Inside a robot's wrist, one cross shaft takes the drive from a bevel wheel in the middle to a spur gear train at the side. Positions are along the shaft from the wrist's middle plane; the spur gears are on the positive side.

- Bevel wheel: bore 42 mm, hub from -62 to -6, 12 mm key. It is put into the housing first, and the shaft is then pushed through it from the positive side.
- Bearings: ball bearing 25 x 62 x 17 at -110 to -93, which locates the shaft by an M10 end screw; roller bearing 45 x 75 x 16 at 87 to 103.
- Spacer and shim: they slide over the shaft and fill the space from the ball bearing's inner ring at -93 to the wheel's hub at -62. The spacer's bore is 25.1 mm up to -85, then 35.2 mm.
- The mating spur gear has 39 teeth, module 3, shift -0.3, with its face at 104 to 144 and its centre 87 mm away.
- Torque: 280 N m continuous, 550 N m peak, reversing, at 60 rpm in grease.
- The wrist must have very little play.
- 1,500 a year.

Centre distance and mate ask for 2 x 87 / 3 - 39 = 19 teeth. Their root circle is only 51 mm, so I cut the pinion in one piece with the shaft: no joint, and no play there.

The shaft enters from the pinion's side, so its diameters fall towards the other end: 45 mm at the roller bearing, 42 at the wheel, 35 behind it, and 25 at the locating bearing. A relief of 44.4 mm lets the roller bearing slide up to its seat, against a 51 mm shoulder.

The end screw clamps the wheel: it draws ball bearing, spacer, shim and hub against the step from 42 to 44.4 mm. So the 42 mm seat ends at -6, level with the hub. With the step at -5, 1 mm clear of the hub, the shaft's end would meet the screw's washer after only 0.5 mm, and the wheel would stay loose. Now the hub meets the step first, and the washer still stands 0.5 mm off the shaft's end, at -109.5.

The pinion overhangs, so it starts 1 mm beyond the bearing. At 550 N m the teeth push with about 20.5 kN, 29 mm from the bearing's middle: 595 N m, or 67 MPa in the 45 mm section. The teeth are 40 mm wide to spread that force.

16MnCr5 is turned, hobbed, case hardened and ground. The M10 thread stays soft, so it isn't brittle.

The model, in build123d:

```python
"""Bevel shaft. It lies along z, with z = 0 in the wrist's middle plane and the pinion on the positive side; sizes named _X are places along it."""

import math
from functools import cache
from typing import NamedTuple
from build123d import *

X, Y, Z = Vector(1, 0, 0), Vector(0, 1, 0), Vector(0, 0, 1)  # Z runs along the shaft, towards the pinion; the key seat faces X
HOME = Location()


class Seat(NamedTuple):
    """A milled ring whose floor lies at each spot. fit names the wall that locates something: "bore" or "spigot"; a "groove" is plunged into a spigot."""
    name: str
    spots: list
    way: Vector
    outer: float
    inner: float
    height: float
    fit: str = ""


class Flat(NamedTuple):
    """A milled rectangle whose floor lies at the spot. It is open at both ends of its length, or of its width (crosswise), unless its corners are round."""
    name: str
    spot: Vector
    way: Vector
    length: float
    width: float
    height: float
    corner: float = 0
    crosswise: bool = False


class Holes(NamedTuple):
    """Holes that enter at the spots; way points out of the metal. kind: "drill", "tap", "ream" or "sink" (flat floor)."""
    name: str
    spots: list
    way: Vector
    d: float
    depth: float
    kind: str = "drill"
    fine: float = 0
    countersink: float = 0
    through: float = 0  # how far a tap drill goes on

    @property
    def pitch(self):
        return self.fine or PITCH[self.d]

    @property
    def drill(self):
        return round(self.d - self.pitch + 0.01, 1) if self.kind == "tap" else self.d

    @property
    def drilled(self):
        return (self.through or self.depth + 3 * self.pitch) if self.kind == "tap" else self.depth


class Turned(NamedTuple):
    """A piece round z: the (diameter, z) corners of its outside and its bore, from the low end up. A third size rounds that corner."""
    outside: list
    inside: list = ()
    chamfer: float = 0.5


class Ring(NamedTuple):
    """A bearing, seal or washer."""
    bore: float
    outside: float
    width: float


class Gear(NamedTuple):
    module: float
    teeth: int
    shift: float = 0
    backlash: float = 0.1  # off each tooth

    @property
    def radius(self):
        return self.module * self.teeth / 2

    @property
    def tip(self):
        return 2 * (self.radius + self.module * (1 + self.shift))

    @property
    def root(self):
        return 2 * (self.radius - self.module * (1.25 - self.shift))


def steps(start, *lengths):
    """Corners of a stepped shaft or bore from (diameter, end) cylinders and (diameter, diameter, end) cones."""
    corners = []
    for *diameters, end in lengths:
        corners += [c for c in ((diameters[0], start), (diameters[-1], end)) if c not in corners[-1:]]
        start = end
    return corners


def on(point, way):
    """The plane through a point that faces along way."""
    way = Vector(way).normalized()
    return Plane(point, x_dir=Y if abs(way.X) > 0.999 else X - way * way.X, z_dir=way)


def at(point, way=Z, turn=0):
    return Location(on(point, way)) * Rot(0, 0, turn)


def polar(radius, angle):
    return radius * math.cos(math.radians(angle)), radius * math.sin(math.radians(angle))


LEAD_IN = 0.8
TIGHT = 0.02
SET_BACKLASH = 0.015
PRESSURE_ANGLE = 20
DRILL_POINT = 0.3  # of the diameter
PITCH = {3: 0.5, 4: 0.7, 5: 0.8, 6: 1, 8: 1.25, 10: 1.5, 12: 1.75, 16: 2, 20: 2.5}
KEY_DEPTH = {12: 5, 10: 5, 8: 4, 6: 3.5, 5: 3}


def key_seat(key, shaft, z):
    width, _, length = key
    return Flat("key seat", Vector(shaft / 2 - KEY_DEPTH[width], 0, z), X, width, length, KEY_DEPTH[width] + 1, width / 2)


PINION5 = Gear(3, 19, 0.3, SET_BACKLASH)
PINION5_TEETH = (104, 144)
GEAR_FLOOR = 103
LOCATING_BEARING, PINION_BEARING = Ring(25, 62, 17), Ring(45, 75, 16)  # 6305 and NU1009
BEVEL_BEARINGS_X = (-110, GEAR_FLOOR - PINION_BEARING.width)
BEVEL_SEAT = 42
BEVEL_HUB_X = (-62, -6)  # the end screw clamps the hub's second end against a step of the shaft
BEVEL_KEY = (12, 8, 50)
BEVEL_NECK, BEVEL_NECK_X = 35, -84  # between the locating bearing and the wheel
BEVEL_SHAFT = Turned(steps(BEVEL_BEARINGS_X[0] + 0.5, (LOCATING_BEARING.bore, BEVEL_NECK_X), (BEVEL_NECK, BEVEL_HUB_X[0] + 1), (BEVEL_SEAT + TIGHT, BEVEL_HUB_X[1]),
                           (PINION_BEARING.bore - 0.6, BEVEL_BEARINGS_X[1]), (PINION_BEARING.bore + TIGHT, GEAR_FLOOR), (51, PINION5_TEETH[0]), (PINION5.tip, PINION5_TEETH[1])), chamfer=0.4)
BEVEL_SHAFT_SCREW = Holes("end screw", [Z * (BEVEL_BEARINGS_X[0] + 0.5)], -Z, 10, 22, "tap")
BEVEL_KEY_X = sum(BEVEL_HUB_X) / 2
BEVEL_SHAFT_CUTS = [BEVEL_SHAFT_SCREW, key_seat(BEVEL_KEY, BEVEL_SEAT, BEVEL_KEY_X)]


def outline(corners):
    """A face from its corners, (u, v) or (u, v, radius)."""
    with BuildSketch() as sketch:
        Polygon(*(corner[:2] for corner in corners), align=None)
        for u, v, *radius in corners:
            if any(radius):
                fillet(sketch.vertices().sort_by_distance((u, v, 0))[0], radius[0])
    return sketch.sketch


def rounded(width, length, corner, centre=(0, 0)):
    with BuildSketch() as sketch:
        with Locations(centre):
            if 2 * corner == min(width, length):
                SlotOverall(max(width, length), 2 * corner, rotation=0 if width > length else 90)
            elif corner:
                RectangleRounded(width, length, corner)
            else:
                Rectangle(width, length)
    return sketch.sketch


def prism(profile, plane, start, end):
    with BuildPart() as solid:
        with BuildSketch(plane.offset(start)):
            add(profile)
        extrude(amount=end - start)
    return solid.part


def revolved(corners, place=HOME):
    """A solid round the place's z, from corners (radius, z) or (radius, z, corner radius)."""
    with BuildPart() as solid:
        with BuildSketch(Plane.XZ):
            add(outline(corners))
        revolve(axis=Axis.Z)
    return solid.part.moved(place)


def chamfered(corners, size):
    """A counter-clockwise section with its square outside corners broken, where both edges have room for it."""
    points, result = [Vector(corner[:2]) for corner in corners], []
    for given, before, corner, after in zip(corners, points[-1:] + points, points, points[1:] + points[:1]):
        ways = [(end - corner).normalized() for end in (before, after)]
        room = min((end - corner).length for end in (before, after))
        if size and len(given) == 2 and corner.X and ways[1].cross(ways[0]).Z > 0.99 and room >= 2.2 * size:
            result += [tuple(corner + way * size)[:2] for way in ways]
        else:
            result.append(given)
    return result


def section(blank):
    """The (radius, z) corners of a turned piece: up the outside, down the bore."""
    low, high = blank.outside[0][1], blank.outside[-1][1]
    bore = list(blank.inside)
    if not bore or bore[0][1] > low:
        bore = list(dict.fromkeys([(0, low), (0, bore[0][1] if bore else high), *bore]))
    return chamfered([(diameter / 2, *rest) for diameter, *rest in blank.outside + bore[::-1]], blank.chamfer)


def turned(blank):
    return revolved(section(blank))


def seat_cutter(seat):
    inner, outer, top = seat.inner / 2, seat.outer / 2, seat.height
    rim = [(outer, top - LEAD_IN), (outer + LEAD_IN, top)] if seat.fit == "bore" else [(outer, top)]
    hub = [(inner - LEAD_IN, top), (inner, top - LEAD_IN)] if seat.fit == "spigot" else [(inner, top)]
    return revolved([(inner, 0), (outer, 0), *rim, *hub])


def hole_cutter(holes):
    radius, core = holes.d / 2, holes.drill / 2
    below = [(core, -holes.drilled), (core, -holes.depth)] if holes.kind == "tap" else []
    point = 0 if holes.kind == "sink" else DRILL_POINT * holes.drill
    mouth = [(radius, radius - holes.countersink / 2), (holes.countersink / 2 + 2, 2)] if holes.countersink else [(radius, 2)]
    return revolved([(0, -holes.drilled - point), *below, (radius, -holes.depth), *mouth, (0, 2)])


def cutters(cut):
    if isinstance(cut, Flat):
        return [prism(rounded(cut.length, cut.width, cut.corner), on(cut.spot, cut.way), 0, cut.height)]
    cutter = seat_cutter(cut) if isinstance(cut, Seat) else hole_cutter(cut)
    return [cutter.moved(at(spot, cut.way)) for spot in cut.spots]


def machine(cuts):
    """Takes flats, seats and holes out of the piece that is being built."""
    for kind in (Flat, Seat, Holes):
        solids = [solid for cut in cuts if isinstance(cut, kind) for solid in cutters(cut)]
        if solids:
            add(solids, mode=Mode.SUBTRACT)


def flank(gear, over=0):
    """(radius, angle from the tooth's middle) at the root, and at the start, middle and tip of the involute."""
    pressure = math.radians(PRESSURE_ANGLE)
    base, root, tip = gear.radius * math.cos(pressure), gear.root / 2, gear.tip / 2 + over
    thickness = gear.module * (math.pi / 2 + 2 * gear.shift * math.tan(pressure)) - gear.backlash
    involute = lambda angle: math.tan(angle) - angle
    half = lambda radius: math.degrees(thickness / 2 / gear.radius + involute(pressure) - involute(math.acos(base / radius)))
    start = max(base, root)
    return [(root, half(start)), *((radius, half(radius)) for radius in (start, start + 0.4 * (tip - start), tip))]


def hob(gear, start, end):
    """Cuts involute teeth into the blank that is being built, with a tooth on +x."""
    pitch, points = 360 / gear.teeth, flank(gear, over=0.2)
    lower, upper = [polar(radius, angle) for radius, angle in points], [polar(radius, pitch - angle) for radius, angle in points]
    with BuildSketch() as gap:
        with BuildLine():
            for side in (lower, upper):
                ThreePointArc(*side[1:])
                if side[0] != side[1]:
                    Line(*side[:2])
            Line(lower[0], upper[0])
            Polyline(lower[-1], polar(gear.tip / 2 + 1, pitch / 2), upper[-1])
        make_face()
    cutter = prism(gap.sketch, Plane.XY, start, end)
    with PolarLocations(0, gear.teeth):
        add(cutter, mode=Mode.SUBTRACT)


@cache
def make_bevel_shaft():
    with BuildPart() as shaft:
        add(turned(BEVEL_SHAFT))
        hob(PINION5, *PINION5_TEETH)
        machine(BEVEL_SHAFT_CUTS)
    return shaft.part


result = make_bevel_shaft()
```
